We need the left wall of a cover over a rover's computer, 1,000 a year. It holds up a flat top panel with a microphone unit, about 0.1 kg in all, and must let out the heat of a 10 W computer with its own fan.

Datum: the deck's surface, the rover's centreline (x, to the left) and the axles' midpoint (y, to the rear). The deck ends at x = 72.5. At x = 56.5 it has an M4 thread at y = 51 and a 4.5 mm hole, open from below, at y = 128. The top panel's underside is at 63.5 mm. It covers y = 56 to 142 and reaches out to x = 53.5, with 3.4 mm holes at x = 46, y = 62 and 137.

The computer and its plugs reach x = 50 and a height of 48.5 mm. A screen's foot covers the deck from y = 139 rearwards.

The wall has to stand outside the computer yet meet a narrower panel above it. One sheet does both: a foot, an upright at x = 67, a 45° shoulder and a tab under the panel. It is 1.9 mm 5052-H32, laser-cut with three bends.

Heat leaves in two ways. Three windows pierce the upright. Between the two top tabs the shoulder stops short of the panel, which leaves a slot 64.5 mm long and about 2.5 mm high, where warm air collects.

The two foot screws differ because of access. At y = 51 the wall is cut down in front of the panel, so a driver reaches a plain 4.5 mm hole from above. At y = 128 the shoulder is in the way, so the foot carries a clinch nut for a screw from below. The foot reaches in to x = 49.5, so that its inner edge is 7 mm from that nut's centre; M4 clinch nuts ask for 6.9 mm. A foot that ended at x = 50.5, beside the computer, would give 6 mm, 0.9 mm too little, so the edge would bulge and the nut hold less well. There is room for the longer foot, as the computer stands on 20 mm posts. The tabs have M3 clinch nuts. The foot ends at y = 138, 1 mm short of the screen's.

The part in CadQuery (millimetres):

```python
"""Cover left."""

import math

import cadquery as cq

SHEET = 1.9
M2 = 2
M25 = 2.5
M3 = 3
M4 = 4
CLEAR = {M2: 2.3, M25: 2.8, M3: 3.4, M4: 4.5}
CLINCH_HOLE = {M25: 4.2, M3: 4.2, M4: 5.4}
COVER_X = 67
COVER_KNEE = 50
COVER_UNDER = 63.5
COVER_FOOT_X = 49.5  # 7 mm from the centre of the foot's clinch nut
COVER_FLANGE_X = 41
COVER_FRONT, COVER_REAR, COVER_FOOT_FRONT, COVER_FOOT_REAR = 56, 142, 46, 138
COVER_STEP_FRONT, COVER_STEP_REAR, COVER_GAP_Y, COVER_GAP = (34.5, 42.5), (21.5, 26.5), (67, 131.5), 3.5
COVER_WINDOWS = (
    ((54, 17), (69, 17), (54, 25.5)),
    ((73.5, 20), (78, 25), (68, 34.7), (59, 33), (55.3, 30)),
    ((82.5, 27), (85, 28), (128.5, 30.6), (130.5, 35), (76, 35)),
)
COVER_FOOT_SCREW_X, COVER_FOOT_SCREWS_Y, COVER_SCREW_X, COVER_SCREWS_Y = 56.5, (51, 128), 46, (62, 137)


def outline(points, radius):
    """A polygon with its corners rounded."""
    return cq.Sketch().polygon([*points, points[0]]).vertices().fillet(radius)


brow, (start, end) = COVER_X - (COVER_UNDER - COVER_KNEE), COVER_GAP_Y

# The section of the bent sheet, in x and z: its outer face and its inner face
inset = SHEET * math.tan(math.radians(22.5))  # at the two 45 degree bends
face = [(COVER_FOOT_X, 0), (COVER_X, 0), (COVER_X, COVER_KNEE), (brow, COVER_UNDER), (COVER_FLANGE_X, COVER_UNDER)]
back = [
    (COVER_FOOT_X, SHEET),
    (COVER_X - SHEET, SHEET),
    (COVER_X - SHEET, COVER_KNEE - inset),
    (brow - inset, COVER_UNDER - SHEET),
    (COVER_FLANGE_X, COVER_UNDER - SHEET),
]
side = (
    cq.Workplane("XZ", origin=(0, COVER_REAR, 0))
    .polyline(face + back[::-1])
    .close()
    .extrude(COVER_REAR - COVER_FOOT_FRONT)
)
middle = (COVER_REAR + COVER_FOOT_FRONT) / 2
for corners, radius in ((face[1:-1], 2 * SHEET), (back[1:-1], SHEET)):
    for x, z in corners:
        side = side.edges(cq.selectors.NearestToPointSelector((x, middle, z))).fillet(radius)

# Steps at the front and rear
side = side.cut(
    cq.Workplane("YZ")
    .polyline([
        (COVER_FOOT_FRONT, COVER_STEP_FRONT[0]),
        (COVER_FRONT, COVER_STEP_FRONT[1]),
        (COVER_FRONT, COVER_UNDER),
        (COVER_FOOT_FRONT, COVER_UNDER),
    ])
    .close()
    .extrude(COVER_X)
)
side = side.cut(
    cq.Workplane("YZ")
    .polyline([
        (COVER_FOOT_REAR, 0),
        (COVER_REAR, 0),
        (COVER_REAR, COVER_STEP_REAR[1]),
        (COVER_FOOT_REAR, COVER_STEP_REAR[0]),
    ])
    .close()
    .extrude(COVER_X)
)

# Windows
for window in COVER_WINDOWS:
    side = side.cut(cq.Workplane("YZ").placeSketch(outline(window, 0.4)).extrude(COVER_X))

# Gap along the brow
gap = outline([(start, -COVER_GAP), (end, -COVER_GAP), (end, 20 - COVER_GAP), (start, 20 - COVER_GAP)], 1)
side = side.cut(
    cq.Workplane(cq.Plane((brow, 0, COVER_UNDER), (0, 1, 0), (1, 0, 1)))
    .placeSketch(gap)
    .extrude(brow - COVER_FLANGE_X, both=True)
)

# Screw and clinch nut holes
for y, diameter in zip(COVER_FOOT_SCREWS_Y, (CLEAR[M4], CLINCH_HOLE[M4])):
    side = side.cut(
        cq.Workplane("XY").center(COVER_FOOT_SCREW_X, y).circle(diameter / 2).extrude(SHEET, both=True)
    )
side = side.cut(
    cq.Workplane("XY")
    .workplane(offset=COVER_UNDER)
    .pushPoints([(COVER_SCREW_X, y) for y in COVER_SCREWS_Y])
    .circle(CLINCH_HOLE[M3] / 2)
    .extrude(SHEET, both=True)
)

result = side
```
